- Job: joins a robot's head to its tilt axis. One hub sits at each side of the neck: the first on a servo's horn, the second on an idler pin.
- Datum: the tilt axis; distances run outward from the neck's middle.
- Servo horn: 20 mm across, outer face at 38 mm, four M3 threads on a 14 mm circle.
- Idler pin: 6 mm across, 16 mm long; it must reach inward into a bearing that lies from 28.5 to 34.5 mm.
- Neck: its sides are at 36 mm and don't turn with the hub.
- Head: comes down over both hubs in slots with a round end of 22.2 mm radius, and bears on them at 45 mm. Six 2.5 mm holes on a 32 mm circle pass through it there.
- Load: 3.2 N m at servo stall.
- 20 a year, indoors.

One disc can do both jobs, so there is a single piece to print and to keep as a spare. It is 44 mm across, which leaves 0.2 mm to the head's slot, and 7 mm thick, which fills the space from horn to head.

A 6.1 mm bore runs through the middle. On the idler side the pin is glued into it, flush with the outer face, and reaches in to 29 mm, so it takes up 5.5 mm of the bearing.

Two M3 screws fix the other hub to the horn. At stall each carries 3.2 / (2 × 0.007) = 229 N. The 3.5 mm of plastic under their heads then sees about 22 MPa, and a third of that in steady work. The heads sink into the rest.

Six 1.7 mm holes take 2.2 mm screws from the head, with 33 N on each at stall. The hub is printed flat in PETG, so these loads lie along its layers.

The part in OpenSCAD (millimetres):

```openscad
// Tilt hub. In the servo's frame: z is the tilt axis and points outward, and z = 0 is the underside of the servo's ears, 20.1 from the neck's middle.
// The horn's outer face, 38 from the middle, is thus z = 17.9. One hub lies on the horn, the other holds the idler pin.

$fn = 96;

eps = 0.01;
LEAD = 0.5;  // lead-in of seats and shaft ends
GLUE_LINE = 0.1;
B626 = [6, 19, 6];
SERVO_TOP = 15.4;
HORN_T = 2.5;
HORN_CIRCLE = 14;
HORN_TOP = SERVO_TOP + HORN_T;
TILT_HUB_X = [38, 45];
TILT_HUB_R = 22;
TILT_CIRCLE = 32;

JAW_PILOT = 1.7;  // 2.2 screws

// M3 screws
HORN_CLEARANCE = 3.4;
HORN_HEAD_D = 5.6;
HORN_PLATE = 3.5;  // between the horn and the screws' heads

top = HORN_TOP + TILT_HUB_X[1] - TILT_HUB_X[0];

module bolt_circle(d, count, start = 0) {
    for (k = [0 : count - 1])
        rotate([0, 0, start + 360 * k / count])
            translate([d / 2, 0, 0])
                children();
}

module bore(start, end, d) {
    translate([0, 0, start - eps])
        cylinder(d = d, h = end - start + 2 * eps);
}

// A shaft with a lead-in at its end.
module journal(root, end, d) {
    rotate_extrude()
        polygon([[0, root], [d / 2, root], [d / 2, end - LEAD], [d / 2 - LEAD, end], [0, end]]);
}

// Two screws through a piece that lies on a servo's horn, in the servo's frame.
module horn_screw_holes(plate) {
    head = HORN_TOP + plate;
    bolt_circle(HORN_CIRCLE, 2, 90) {
        bore(HORN_TOP, head, HORN_CLEARANCE);
        translate([0, 0, head])
            cylinder(d = HORN_HEAD_D + 0.8, h = top - head + eps);
    }
}

difference() {
    journal(HORN_TOP, top, 2 * TILT_HUB_R);
    bore(HORN_TOP, top, B626[0] + GLUE_LINE);
    bolt_circle(TILT_CIRCLE, 6, 90)
        bore(HORN_TOP, top, JAW_PILOT);
    horn_screw_holes(HORN_PLATE);
}
```
